- Bonds the back of a solar panel's cells to its rear sheet, and fills the space round the wiring when the stack is pressed under vacuum at 145 °C.
- Datum: the centre of the glass, which is 1297 x 2166 mm with 2 mm corner radii. The bond must cover it to the edges.
- Wires on the cells' rear stand up to 0.39 mm above the cells' mid-plane, where this layer begins, and up to 0.475 mm where their ends lie on the flat copper ribbons that join the rows of cells. All must end up covered.
- Six upright copper ribbons, 8 mm wide lengthwise of the panel and 0.35 mm thick, pass through on the cross centreline, at 9, 414 and 432 mm to either side of the datum.
- Outdoors at -40 to +85 °C, 1500 V system.
- 500,000 a year.

This layer has to arrive as a sheet, flow once and then stay put, so I choose uncured EPDM film that cures in the laminator. It comes off a roll and needs only cutting.

Thickness follows from the wires. They reach 0.39 mm into the layer on the cells and 0.475 mm on the flat ribbons; 0.5 mm leaves 0.11 mm and only 0.025 mm over them, where a 0.4 mm film would be 0.075 mm too thin at the ribbons. The cells help: their rear halves push aside 0.09 mm of film over 94% of the panel, about 0.08 mm on average, and what doesn't run out at the edges lifts the rear sheet further off the wires. Cut through a first laminate at a ribbon to measure the cover there.

Laid 10 mm larger all round and trimmed after lamination, it ends with the outline of the glass, 1297 x 2166 mm with its 2 mm corners, so the bond runs to the edge. Six slots of 12 x 3 mm let the ribbons out. Each gives 2 mm at either end of the ribbon and about 1.3 mm on each flat side, so the film can be lowered over all six at once without catching. Rounded slot ends give a tear no corner to start from.

The part in OpenSCAD (millimetres):

```openscad
// Rear encapsulant.

$fn = 96;

WIDTH = 1303;
HEIGHT = 2172;
CELL_W = 210;
COLUMN_GAP = 1.5;
COLUMN_PITCH = CELL_W + COLUMN_GAP;
RISER_X = 9;  // each ribbon ends this far from the middle of a column gap
FILM_T = 0.5;
GLASS_IN = 3;
GLASS_R = 2;
GLASS_W = WIDTH - 2 * GLASS_IN;
GLASS_H = HEIGHT - 2 * GLASS_IN;
PASS_L = 12;  // slots that let the ribbons out
PASS_W = 3;
BOX_PITCH = 2 * COLUMN_PITCH;

module rounded_rectangle(w, h, r) {
    offset(r = r)
        square([w - 2 * r, h - 2 * r], center = true);
}

module slot(length, width) {
    hull()
        for (side = [-1, 1])
            translate([0, side * (length - width) / 2])
                circle(d = width);
}

module ribbon_passes(boxes = 1) {
    for (i = [0 : boxes - 1], side = [-1, 1])
        translate([(i - (boxes - 1) / 2) * BOX_PITCH + side * RISER_X, 0])
            slot(PASS_L, PASS_W);
}

linear_extrude(height = FILM_T)
    difference() {
        rounded_rectangle(GLASS_W, GLASS_H, GLASS_R);
        ribbon_passes(3);
    }
```
